- Front left section of the cover round an indoor robot's base, bonded to its neighbours. Two a year.
- Datum: floor under the wheel axle; x forward, y left, z up.
- Bonded joints: the middle sections at y 98, the side section at x 108.
- At the foot, z 36, its edge runs from (280, 106) to (222, 235), then straight back, with a 45 mm corner. A bumper carrier just below has the same edge as far out as y 222, where it is cut off straight. The bumper takes the knocks.
- Above, a skirt starts at z 365; its corner there is at about (103, 226).
- The drive wheel needs 150 mm radius free round x 0, z 140.
- A laser scanner looks out level at z 122, through a slot 350 wide over the whole nose and 44 high.
- An ultrasonic sensor, 60 × 46, sits at (222, 166, 250), turned 33° outward. It has two tapping screws and two 3 mm leads.
- One M3 thread on the frame at (152, 168.5, 215), facing left.

The section curves two ways and holds a sensor, a slot and a deep post, so it is printed in PA12. At two a year a mould wouldn't pay. The wall is 3 mm, about 4 where it leans back, and 1.9 in the ledge under the skirt.

The outside rises nearly upright to z 285, then leans back to meet the skirt, with a seam of 0.5 mm.

The scanner's slot runs on into this section as far as y 175, with a lip below it. A flat pad backs the ultrasonic sensor in a pocket of 62 × 48 mm, 1 mm free all round. It has 2.3 mm pilot holes for the screws and a 10 mm hole for the two leads.

The pad's face lies about 6 mm behind the outside, and so behind the 3 mm wall. Alone, it would join the wall along only about a quarter of its edge, round the upper corner toward the nose's middle, with a gap of up to 9 mm elsewhere. So a rim 3 mm thick runs round all four sides of the pocket, from the pad's face out to the wall.

A 14 mm post reaches in to the frame at y 168.5. The screw's head sits deep in it, on a 3 mm floor.

A raised sill, 2.5 mm proud, runs along the flank's foot and turns up by the wheel arch.

The model, in build123d:

```python
"""Nose corner left."""

import math
from functools import cache
from build123d import *

WHEEL_D = 280
AXLE_Z = WHEEL_D / 2
WALL, SEAM = 2.5, 1.0
POST_BORE = 6.5
POST_FLOOR = 3
BASE_HALF = 235
BASE_Z = 36
SPLIT_X = -45
CREASE_Z = 365
SKIRT_TOP = 810
SKIRT_SEAM_X = -92
ARCH_R = 150
NOSE_ROWS = [(BASE_Z, 294, 280, 222, BASE_HALF, 45), (64, 294, 280, 222, BASE_HALF, 45), (150, 290, 272, 208, BASE_HALF, 55),
             (285, 286, 258, 186, BASE_HALF, 70), (CREASE_Z, 180, 166, 104, BASE_HALF, 66)]
SLOT_Z, SLOT_H, SLOT_W = 122, 44, 350             # the scanner's slot
CLEAR = {2: 2.4, 3: 3.4, 4: 4.5, 5: 5.5, 6: 6.6, 8: 9.0}
X, Y, Z = Vector(1, 0, 0), Vector(0, 1, 0), Vector(0, 0, 1)
LOW = (Align.CENTER, Align.CENTER, Align.MIN)
HIGH = (Align.CENTER, Align.CENTER, Align.MAX)
MIDDLE = [(0, 0)]
FAR = 600


def facing(normal, x=0.0, y=0.0, z=0.0, across=None):
    """The plane through a point that looks along normal. Its u runs along x, or along y if it looks along x."""
    normal = Vector(normal)
    return Plane((x, y, z), x_dir=across or (Y if abs(normal.X) > 0.7 else X), z_dir=normal)


def plan(z):
    """u = x, v = y; looks up."""
    return Plane.XY.offset(z)


def side(y):
    """u = x, v = z; looks along -y."""
    return Plane.XZ.offset(-y)


def front(x):
    """u = y, v = z; looks along +x."""
    return Plane.YZ.offset(x)


def mirrored(half):
    """An outline that is symmetric about its u axis, from its corners at v >= 0."""
    return [*half, *((u, -v, *r) for u, v, *r in reversed(half) if v)]


def oblong(u0, u1, v0, v1, r=0):
    return [(u0, v0, r), (u1, v0, r), (u1, v1, r), (u0, v1, r)]


def outline(plane, corners, inset=0.0):
    """A face on plane from corners (u, v, radius), with every side moved in by inset."""
    points, radii = [Vector(c[0], c[1]) for c in corners], [c[2] if len(c) > 2 else 0 for c in corners]
    if sum(a.cross(b).Z for a, b in zip(points, points[1:] + points[:1])) < 0:
        points, radii = points[::-1], radii[::-1]
    bends = []
    for k, (point, r) in enumerate(zip(points, radii)):
        come, go = (point - points[k - 1]).normalized(), (points[(k + 1) % len(points)] - point).normalized()
        turn = math.atan2(come.cross(go).Z, come.dot(go))
        inward = Z.cross(come + go).normalized()
        point += inward * (inset / math.cos(turn / 2))
        r = r and max(r - math.copysign(1, turn) * inset, 0.5)
        run = r * abs(math.tan(turn / 2))
        bends.append((point - come * run, point + inward * math.copysign(r / math.cos(turn / 2) - r, turn), point + go * run))
    edges = []
    for (start, crown, end), following in zip(bends, bends[1:] + bends[:1]):
        if (end - start).length > 1e-6:
            edges.append(Edge.make_three_point_arc(start, crown, end))
        if (following[0] - end).length > 1e-6:
            edges.append(Edge.make_line(end, following[0]))
    return plane * Face(Wire(edges))


def boss(plane, spots, d, height, mode=Mode.ADD):
    with Locations(plane), Locations(*spots):
        Cylinder(d / 2, height, align=LOW, mode=mode)


def drill(plane, spots, d, depth):
    """Holes into the face that plane lies on."""
    with Locations(plane), Locations(*spots):
        Cylinder(d / 2, depth, align=HIGH, mode=Mode.SUBTRACT)


def section_of(whole, *planes):
    """What lies in front of all planes."""
    with BuildPart() as cut:
        add(whole)
        for plane in planes:
            split(bisect_by=plane)
    return cut.part


TAPPING_PILOT = 2.3
SONAR_W = 60
SONAR_H = 46
SONAR_SPOTS = [(24, 17), (-24, -17)]
BUMPER_LEAD = (-24, 14)
STEEL_T = 6.35
BOX_T = 1.52
BOX_POST = 65
SIDE_Y = BASE_HALF - BOX_T - BOX_POST             # outer face of the side plates
FENDER_Z = BASE_Z - 7
NOSE_POSTS = [(152, 215), (60, 312)]


def prow(middle, cheek, corner, half, r, rear):
    """The plan of nose and skirt: a shallow ridge, two cheeks and round corners."""
    return mirrored([(middle, 0, 120), (cheek, half * 0.45, 220), (corner, half, r), (rear, half)])


@cache
def nose_form(t):
    with BuildPart() as form:
        rows = [(z - (t if z == BASE_Z else 0.8 * t if z > 200 else 0), row, 1.0 if z < CREASE_Z else 1.1) for z, *row in NOSE_ROWS]
        loft([outline(plan(z), prow(*row, SPLIT_X - 3 * t), t * more) for z, row, more in rows], ruled=True)
    return form.part


def cover_post(plane, form, d=14):
    with BuildPart() as post:
        boss(plane, MIDDLE, d, 150)
        add(form, mode=Mode.INTERSECT)
    return post.part


def sonar_rim(plane, form):
    """Fills the gap between a sonar's pad and the wall; the pocket cut through it leaves a rim."""
    with BuildPart() as rim:
        extrude(outline(plane, oblong(-SONAR_W / 2 - 4, SONAR_W / 2 + 4, -SONAR_H / 2 - 4, SONAR_H / 2 + 4, 4)), 30)
        add(form, mode=Mode.INTERSECT)
    return rim.part


def leaning(bearing, tilt, x, y, z):
    """A plane that looks outward on that bearing from straight ahead, and so many degrees upward."""
    return Plane(Pos(x, y, z) * Rot(0, 0, bearing) * Rot(0, -tilt, 0) * front(0).location)


NOSE_SONARS = [leaning(0, 26, 274, 0, 281), leaning(33, 0, 222, 166, 250), leaning(90, 0, -6, BASE_HALF, 322)]
SONAR_PAD = (9, 16)
SONAR_SEATS = [*NOSE_SONARS, leaning(-33, 0, 222, -166, 250), leaning(-90, 0, -6, -BASE_HALF, 322), *(leaning(90 * s, 0, -186, s * BASE_HALF, 315) for s in (1, -1))]


def bumper_seat(s, y):
    """A place on the bumper carrier's edge, on the ridge's flank or on the cheek."""
    _, middle, cheek, corner, half, _ = NOSE_ROWS[0]
    (x0, y0), (x1, y1) = ((middle, 0), (cheek, 0.45 * half)) if y < 0.45 * half else ((cheek, 0.45 * half), (corner, half))
    return leaning(s * math.degrees(math.atan2(x0 - x1, y1 - y0)), 0, x0 + (x1 - x0) * (y - y0) / (y1 - y0), s * y, FENDER_Z + STEEL_T / 2)


BUMPER_SEATS = [bumper_seat(s, y) for y in (52, 202) for s in (1, -1)]
NOSE_SEATS = [facing(s * Y, x, s * SIDE_Y, z) for s in (1, -1) for x, z in NOSE_POSTS]
SILL, SILL_T = [(130, BASE_Z), (184, BASE_Z), (184, 84, 6), (164, 84, 8), (164, 180, 14), (130, 180)], 2.5
FLANK_SCREWS = (-20, 60)                          # along the skirt's foot
NOSE_JOINT_X, NOSE_JOINT_Y = 108, 98              # six bonded sections, each small enough for the printer


@cache
def nose_cover():
    with BuildPart() as nose:
        add(nose_form(0))
        extrude(outline(plan(SLOT_Z - SLOT_H / 2 - 18), mirrored([(301, 0, 120), (285, 106, 220), (246, 190, 12), (200, 190)])), 16)   # lip under the slot
        for s in (1, -1):                         # a sill, which turns up along the wheel arch
            extrude(outline(side(s * BASE_HALF), SILL), SILL_T, both=True)
        add(nose_form(3), mode=Mode.SUBTRACT)
        extrude(outline(plan(CREASE_Z - 20), prow(*NOSE_ROWS[-1][1:], SPLIT_X - 50), 22), 30, mode=Mode.SUBTRACT)
        split(bisect_by=facing(-Z, z=CREASE_Z - SEAM / 2))
        extrude(outline(front(150), oblong(-SLOT_W / 2, SLOT_W / 2, SLOT_Z - SLOT_H / 2, SLOT_Z + SLOT_H / 2, 16)), 200, mode=Mode.SUBTRACT)
        extrude(wheel_arch(side(0)), FAR, both=True, mode=Mode.SUBTRACT)
        for post in NOSE_SEATS:
            add(cover_post(post, nose_form(1.5)))
            boss(post, MIDDLE, CLEAR[3], POST_FLOOR, Mode.SUBTRACT)
            boss(post.offset(POST_FLOOR), MIDDLE, POST_BORE + 1, 100, Mode.SUBTRACT)
        for plane in SONAR_SEATS[1:4:2]:          # the pads at the corners lie behind the wall, and a rim joins them to it
            add(sonar_rim(plane, nose_form(1.5)))
        for plane in SONAR_SEATS[:5]:             # a flat pad for each sonar
            extrude(outline(plane, oblong(-SONAR_W / 2 - 4, SONAR_W / 2 + 4, -SONAR_H / 2 - 4, SONAR_H / 2 + 4, 4)), -SONAR_PAD[plane is SONAR_SEATS[0]])
            extrude(outline(plane, oblong(-SONAR_W / 2 - 1, SONAR_W / 2 + 1, -SONAR_H / 2 - 1, SONAR_H / 2 + 1, 2)), 30, mode=Mode.SUBTRACT)
            drill(plane, SONAR_SPOTS, TAPPING_PILOT, 24)
            drill(plane, MIDDLE, 10, 24)
        drill(BUMPER_SEATS[0].offset(1), [BUMPER_LEAD], 6, 11)
        for plane in (skirt_flank(s, x) for s in (1, -1) for x in FLANK_SCREWS):       # lugs for the skirt's flanks
            extrude(outline(plane.offset(-0.2), oblong(-9, 9, -13, 6, 2)), -10)
            drill(plane, MIDDLE, TAPPING_PILOT, 11)
    return nose.part


@cache
def make_nose_corner(s):
    return section_of(nose_cover(), facing(s * Y, y=s * NOSE_JOINT_Y), facing(X, NOSE_JOINT_X))


def wheel_arch(plane):
    return outline(plane, [(-ARCH_R, 0), (ARCH_R, 0), (ARCH_R, AXLE_Z + ARCH_R, ARCH_R), (-ARCH_R, AXLE_Z + ARCH_R, ARCH_R)])


SKIRT_ROWS = [(CREASE_Z, 179, 165, 103, 226, 62), (SKIRT_TOP, 99, 90, 50, 146, 46)]
SKIRT_DRAFT = 8                                   # each side widens by so much toward the seam


def between(low, high, z):
    return [a + (b - a) * (z - low[0]) / (high[0] - low[0]) for a, b in zip(low, high)]


def skirt_flank(s, x, z=CREASE_Z + 10):
    """A place on the inside of the skirt's flank, on side s, looking outward, with its v upward."""
    def point(along, height):
        _, _, _, corner, half, _ = between(*SKIRT_ROWS, height)
        return Vector(along, s * (half + SKIRT_DRAFT * (corner - along) / (corner - SKIRT_SEAM_X)), height)
    across = (point(x - s, z) - point(x, z)).normalized()
    normal = across.cross(point(x, z + 1) - point(x, z)).normalized()
    return Plane(point(x, z) - normal * WALL, across, normal)


def point(frame, *at):
    return [round(v, 3) for v in (frame * Pos(*at)).position]


result = make_nose_corner(1)
```
